Design the metal of a left spectacle temple: it grips the head, hooks behind the ear and carries the hinge.

x runs back from the joint, y inward from the temple's inner face, z up from its mid-height. To x = 42 an acetate sleeve hides your part. Outside, the sleeve tapers from 3.8 x 5 mm (thick x high) to 3.4 x 3.7, flat inside with two facets outside, and needs 0.6 mm walls. It goes on from the front and can be pressed hot to shape. From x = 42 your part shows and must continue that section.

A hinge plate fills y 0 to -0.7 up to x = 10.2; its two M1.2 screws enter at x 5.5 and 8.5.

The ear is at x = 103, where thickness may not exceed 2 mm. Behind it, at x = 130, the skull lies 10 mm inward and the arm should rest 12 mm lower. Length: 145 mm along the centre line from the pivot at x = 2.3.

Worst load: 2.2 N outward at the ear, without set. Opticians bend the end by hand. 3,000 a year, against skin.

Sweat, hand bending and springing back point to titanium grade 2, which yields at 275 MPa. The arm is forged from bar in closed dies; the tang, shoulder and thin neck are then milled, the holes tapped, and the whole polished and plated.

Inside the sleeve is a flat tang, 1.7 mm thick, 3.2 mm high at the screws and 2 mm near the shoulder, with a 0.5 mm root radius. At the rear screw hole the load makes 2.2 x 94.5 / 0.924 = 225 MPa; near the shoulder, 150. The taper also gives the pressed sleeve a head to hold on to. But square outer edges would come too near the sleeve's outside: short of the root radius they would leave a wall of 0.53 mm, not 0.6. So these two long edges are bevelled by 0.2 mm. That leaves 0.61 mm and raises the stress at the screw hole from 216 MPa to the 225, still below yield.

Behind the shoulder the ridged section melts into a round neck of 1.55 mm, the place where an optician bends it. From x = 74 the arm bows inward at 150 mm radius, then drops into a paddle about 5 mm wide and 2.5 mm thick, which spreads the pressure. Diamond pits 0.1 mm deep on its inner face give grip.

The part in CadQuery (millimetres):

```python
"""Left arm."""

from math import cos, radians, sqrt
import cadquery as cq

HALF_W = 68
SLEEVE_L = 42
SEAM_H = 3.7
SEAM_T = 3.4
BOW_FROM = 74
BOW_R = 150
RIDGED = [(1, 0), (1, 0.86), (0.2, 1.14), (-0.6, 0.86), (-0.8, 0.43), (-1, 0)]  # half a section, from inner face to ridge
ROUND = [(4 / 3, 0), (2 / 3, 2 / 3), (0, 4 / 3), (-2 / 3, 2 / 3), (-1, 1 / 3), (-1, 0)]
ARM_ROWS = [  # x, top, bottom, thickness, roundness
    (SLEEVE_L, SEAM_H / 2, -SEAM_H / 2, SEAM_T, 0), (50, 1.7, -1.6, 3.05, 0), (58, 1.5, -1.35, 2.7, 0.05),
    (66, 1.3, -1.15, 2.35, 0.2), (74, 1.05, -0.95, 2, 0.5), (82, 0.85, -0.85, 1.7, 0.85),
    (90, 0.65, -0.9, 1.55, 1), (98, 0.35, -1.2, 1.55, 1), (106, -0.95, -2.55, 1.6, 1), (114, -3.5, -5.35, 1.8, 1),
    (122, -6.5, -9.4, 2.25, 1), (126.5, -8.1, -12.4, 2.4, 1), (130.5, -9.6, -15.4, 2.5, 1)]
TIP_ROWS = [(141.6, -13.75, -15.65, 2.3, 1), (142.2, -14, -15.5, 1.8, 1), (142.5, -14.3, -15.1, 0.9, 1)]
KNURL_PITCH, KNURL_N, KNURL_TURN, KNURL_STEEP = 0.9, 21, 25, 39  # the diamond grip inside the paddle ends where the face turns away so far
PIT_D, PIT_FLOOR = 0.1, 0.2
TANG_T, TANG_W, TANG_ROOT_R, SHOULDER_R = 1.7, 2, 0.5, 0.2  # the spring that grips the head tapers with its load
HEAD_W, HEAD_FROM, HEAD_TO = 3.2, 0.3, 12  # the tang's head
TANG_BEVEL = 0.2  # along the tang's two outer edges, which leaves the sleeve its 0.6 mm wall
PLATE_SCREWS_X = (5.5, 8.5)  # their ends lie flush with the facets
PLATE_T = 0.7
PLATE_SCREW = dict(d=1.2, pitch=0.25, length=3.6, head_d=2)  # countersunk spectacle screw M1.2 x 0.25


def section(x, top, bottom, thick, roundness, y):
    """The temple across x: ridged at roundness 0, oval at 1."""
    half = [(a + (c - a) * roundness, b + (d - b) * roundness) for (a, b), (c, d) in zip(RIDGED, ROUND)]
    ring = half[1:] + [(u, -v) for u, v in half[-2::-1]] + half[1:2]
    points = [cq.Vector(x, y + u * thick / 2, (top + bottom + v * (top - bottom)) / 2) for u, v in ring]
    return cq.Wire.assembleEdges([cq.Edge.makeBezier(points[k : k + 3]) for k in range(0, len(points) - 1, 2)])


def bow(x):
    """y of the arm's middle."""
    return -SEAM_T / 2 + BOW_R - sqrt(BOW_R**2 - max(x - BOW_FROM, 0) ** 2)


def bevel_cut(way):
    """What the bevel takes off the upper (1) or lower (-1) outer edge of the tang; it runs out in the root radius."""
    rows = [  # x, height of the edge
        (0, HEAD_W / 2), (HEAD_TO, HEAD_W / 2), (SLEEVE_L - 2, TANG_W / 2),
        (SLEEVE_L - TANG_ROOT_R, TANG_W / 2), (SLEEVE_L, TANG_W / 2 + 2 * TANG_ROOT_R)]
    wires = []
    for x, z in rows:
        points = [
            cq.Vector(x, -PLATE_T - TANG_T + a * TANG_BEVEL, way * (z + b * TANG_BEVEL))
            for a, b in ((-1, -2), (2, 1), (-1, 1), (-1, -2))
        ]
        wires.append(cq.Wire.assembleEdges([cq.Edge.makeLine(p, q) for p, q in zip(points, points[1:])]))
    return cq.Solid.makeLoft(wires, True)


def tang():
    """Flat and tapered, with bevelled outer edges and a radius all round its root."""
    body = (
        cq.Workplane("XZ")
        .moveTo(HEAD_FROM, 0)
        .lineTo(HEAD_FROM, HEAD_W / 2)
        .lineTo(HEAD_TO, HEAD_W / 2)
        .lineTo(SLEEVE_L - 2, TANG_W / 2)
        .lineTo(SLEEVE_L - TANG_ROOT_R, TANG_W / 2)
        .tangentArcPoint((SLEEVE_L, TANG_W / 2 + TANG_ROOT_R), relative=False)
        .lineTo(SLEEVE_L, 0)
        .close()
        .extrude(SEAM_T)
        .mirror("XY", union=True)
    )
    sides = (
        cq.Workplane("XY")
        .pushPoints([(0, -PLATE_T - TANG_T / 2 + way * (TANG_T + SEAM_T) / 2) for way in (1, -1)])
        .box(2 * SLEEVE_L, SEAM_T, 2 * HEAD_W)
        .edges("|Z")
        .fillet(SHOULDER_R)
    )
    return body.cut(sides).cut(bevel_cut(1)).cut(bevel_cut(-1))


def arm_body(rows=ARM_ROWS):
    """Ridged taper, round neck, and paddle with its knurl."""
    x, top, bottom, *_ = rows[-1]
    neck = cq.Solid.makeLoft([section(*row, bow(row[0])) for row in rows])
    tip = cq.Solid.makeLoft([section(*row, bow(row[0])) for row in rows[-1:] + TIP_ROWS], True)
    body = neck.fuse(tip).clean()

    grid = cq.Workplane("XZ", origin=(x, HALF_W, (top + bottom) / 2)).transformed(rotate=(0, 0, KNURL_TURN))
    spots = grid.rarray(KNURL_PITCH, KNURL_PITCH, KNURL_N, KNURL_N).vals()
    across = cq.Vector(0, -2 * HALF_W, 0)
    lines = cq.Compound.makeCompound([cq.Edge.makeLine(spot, spot + across) for spot in spots])
    points = [max(edge.startPoint(), edge.endPoint(), key=lambda p: p.y) for edge in lines.intersect(body).Edges()]
    hits = [
        (point, face.normalAt(point))
        for point in points
        for face in body.facesIntersectedByLine(cq.Vector(point.x, HALF_W, point.z), cq.Vector(0, -1, 0))[:1]
    ]

    near, far = (KNURL_PITCH - PIT_FLOOR) / 2, (KNURL_PITCH + PIT_FLOOR) / 2
    pit = (
        cq.Workplane("XY")
        .wedge(KNURL_PITCH, 2 * PIT_D, KNURL_PITCH, near, near, far, far)
        .rotate((0, 0, 0), (1, 0, 0), -90)
        .val()
    )
    pits = [
        pit.moved(cq.Plane(point, normal.cross(grid.plane.xDir), normal).location)
        for point, normal in hits
        if normal.y > cos(radians(KNURL_STEEP))
    ]
    return cq.Workplane(obj=body.cut(*pits).clean())


screw_holes = (
    cq.Workplane("XZ")
    .pushPoints([(x, 0) for x in PLATE_SCREWS_X])
    .circle(PLATE_SCREW["d"] / 2)
    .extrude(SEAM_T)
)

result = tang().cut(screw_holes).union(arm_body())
```
